Each arm of a robot has a metal fork that rolls from -8 to 135 degrees about the shoulder's fore-and-aft axis, and this cover hides the half at the fork's driven end, which is the front on the left arm and the rear on the right; 40 are needed a year. From the shoulder's centre, with x towards that end, y outward and z up, the fork's ear ends at x = 73 with M3 threads at y = ±10, z = 26, a rear cover meets this one at x = 0, and the fixed barrel between the ears has a radius of 42 and ends at x = 53.5, with a neck of radius 39.5 that leaves it towards -y. The upper arm's cover, 89 x 88 mm, turns from z = -104.5 down, and a 78 mm end cap, whose spring arms catch 8 mm down and end at 10.5 mm, needs a 68 mm hole to snap into.

The cover has to run close round a fixed barrel and still go on from outside. Splitting it at x = 0 lets the two halves close over the fork from front and rear. Its double curves suit sintered PA12, painted, with 2.5 mm walls.

Round the barrel there is 0.8 mm of air, and 1 mm at the barrel's end and above the upper arm. On the -y side the shell is cut away below the neck, and the cut slopes by about 8 degrees to allow the roll inwards. A 2.5 mm shelf closes the shell under that cut.

The driven end is a drum of radius 42 out to x = 86. Its end wall is 8 mm thick, so that the cap's arms catch behind it. A 2.5 mm web lies on the fork's ear behind the hole and takes two M3 screws. They are driven through the hole, and the cap then hides them.

CAD program (FreeCAD, mm):

```python
"""Front fork shell. Covers half of the shoulder's fork, with a drum that carries on the barrel's line."""

import math
import FreeCAD as App
import Part
from FreeCAD import Vector

X = Vector(1, 0, 0)
BOTH = (1, -1)

WALL = 2.5  # printed covers
SEAM = 0.15  # each side of a split between covers
RUNNING_GAP = 0.5  # each side of a seam where two links' shells turn past each other
POST_FLOOR = 2.5  # under the head of a cover screw
CLIP_LENGTH = 8
CLEAR = {2.5: 2.9, 3: 3.4, 4: 4.5, 5: 5.5, 6: 6.6, 8: 9}
A2_OUT = 66
BARREL_R = 42
BARREL_SEAM = 54
BARREL_END = 86
CAP_HOLE_R = 34
EAR_T = 7
FORK_SKIN = [(-103.5, -44.5, 44.5, -44, 44, 2), (-84, -51, 51, -44, 44, 2.1), (-65, -61, 61, -43.5, 43.5, 2.3), (-50, -74, 74, -43, 43, 2.5),
             (-36, -83, 83, -42, 42, 2.7), (-17, -84, 84, -40, 40, 3)]
FORK_SCREWS = [(A2_OUT + EAR_T, s * 10, 26) for s in BOTH]


def disc(radius, a, b):
    """A cylinder about the x axis from x = a to b."""
    cylinder = Part.makeCylinder(radius, b - a)
    cylinder.Placement = App.Placement(Vector(a, 0, 0), App.Rotation(Vector(1, 1, 1), 120))
    return cylinder


def along_x(points, a, b):
    """Extrudes a polygon in (y, z) from x = a to b."""
    corners = [Vector(a, y, z) for y, z in points]
    return Part.Face(Part.makePolygon(corners + corners[:1])).extrude(X * (b - a))


def skin_section(station, a0, a1, b0, b1, fullness):
    """A closed, rounded section, in 32 even steps."""
    middle = Vector((a0 + a1) / 2, (b0 + b1) / 2, station)
    points = []
    for quarter in range(4):
        turns = [(quarter + k / 100) * math.pi / 2 for k in range(101)]
        bulge = [[math.copysign(abs(round(v, 12)) ** (2 / fullness), v) for v in (math.cos(t), math.sin(t))] for t in turns]
        fine = [middle + Vector(u * (a1 - a0) / 2, v * (b1 - b0) / 2, 0) for u, v in bulge]
        run = [0.0]
        for p, q in zip(fine, fine[1:]):
            run.append(run[-1] + (q - p).Length)
        for k in range(8):
            length = run[-1] * k / 8
            i = max(j for j in range(100) if run[j] <= length)
            points.append(fine[i] + (fine[i + 1] - fine[i]) * ((length - run[i]) / (run[i + 1] - run[i])))
    curve = Part.BSplineCurve()
    curve.interpolate(Points=points[19:] + points[:19], PeriodicFlag=True, Tolerance=1e-6, Parameters=[float(k) for k in range(33)])
    return Part.Wire([curve.toShape()])


def evened(rows, count):
    """Rows at even steps, on curves through the given ones that never overshoot them."""
    steps = [math.hypot(b[0] - a[0], max(abs(v - u) for u, v in zip(a[1:5], b[1:5]))) for a, b in zip(rows, rows[1:])]
    rates = [[(v - u) / h for u, v in zip(a, b)] for a, b, h in zip(rows, rows[1:], steps)]
    slopes = [rates[0], *([2 * p * q / (p + q) if p * q > 0 else 0 for p, q in zip(a, b)] for a, b in zip(rates, rates[1:])), rates[-1]]
    for i in range(count):
        s, k = i * sum(steps) / (count - 1), 0
        while k < len(steps) - 1 and s > steps[k]:
            s, k = s - steps[k], k + 1
        t, h = s / steps[k], steps[k]
        yield [(1 + 2 * t) * (1 - t) ** 2 * a + t * (1 - t) ** 2 * h * p + t * t * (3 - 2 * t) * b + t * t * (t - 1) * h * q
               for a, b, p, q in zip(rows[k], rows[k + 1], slopes[k], slopes[k + 1])]


def skin(rows, wall=0.0, ends=(0, 0)):
    """A smooth solid through rows along z. With wall: the room inside, its ends moved by ends."""
    rows = list(evened(rows, 2 * len(rows)))
    if wall:
        near = [(rows[max(k - 1, 0)], rows[min(k + 1, len(rows) - 1)]) for k in range(len(rows))]
        rows = [[r[0], *(r[i] + (wall if i % 2 else -wall) * min(math.hypot(1, (b[i] - a[i]) / (b[0] - a[0])), 1.6) for i in range(1, 5)), r[5]]
                for r, (a, b) in zip(rows, near)]
        for k in range(4):
            rows[k][0] += ends[0] * (1 - k / 4)
            rows[-1 - k][0] += ends[1] * (1 - k / 4)
    return Part.makeLoft([skin_section(*r) for r in rows], True, False, False, 8)


start, seat = BARREL_SEAM + RUNNING_GAP, A2_OUT + EAR_T

ear = disc(BARREL_R, 45, BARREL_END)
ear = ear.makeFillet(2.5, [e for e in ear.Edges if abs(e.CenterOfMass.x - BARREL_END) < 1e-3])

room = skin(FORK_SKIN, wall=WALL, ends=(-1, -WALL))
room = room.fuse(disc(BARREL_R - WALL, 44, BARREL_END))
room = room.cut(Part.makeBox(100 - BARREL_END + CLIP_LENGTH, 200, 300, Vector(BARREL_END - CLIP_LENGTH, -100, -150)))
room = room.fuse(disc(CAP_HOLE_R, seat, BARREL_END + 1)).removeSplitter()
room = room.cut(Part.makeBox(POST_FLOOR, 80, 23, Vector(seat, -40, 22)))
room = room.cut(along_x([(-17, 0), (-70, 0), (-70, -53.5), (-17, -45.8)], -start + 1.5, start - 1.5))  # a shelf under the neck's cut, over a circuit board in the fork

part = skin(FORK_SKIN).fuse(ear).removeSplitter()
part = part.cut(room)
part = part.cut(disc(BARREL_R + 0.8, -start, start))
part = part.cut(along_x([(0, 0), (-70, 0), (-70, -51), (-5, -41.5)], -start + 4, start - 4))  # room for the barrel's neck
part = part.common(Part.makeBox(100, 200, 200, Vector(SEAM, -100, -150)))
for p in FORK_SCREWS:
    part = part.cut(Part.makeCylinder(CLEAR[3] / 2, POST_FLOOR, Vector(*p), X))

result = part.removeSplitter()
Part.show(result)
```
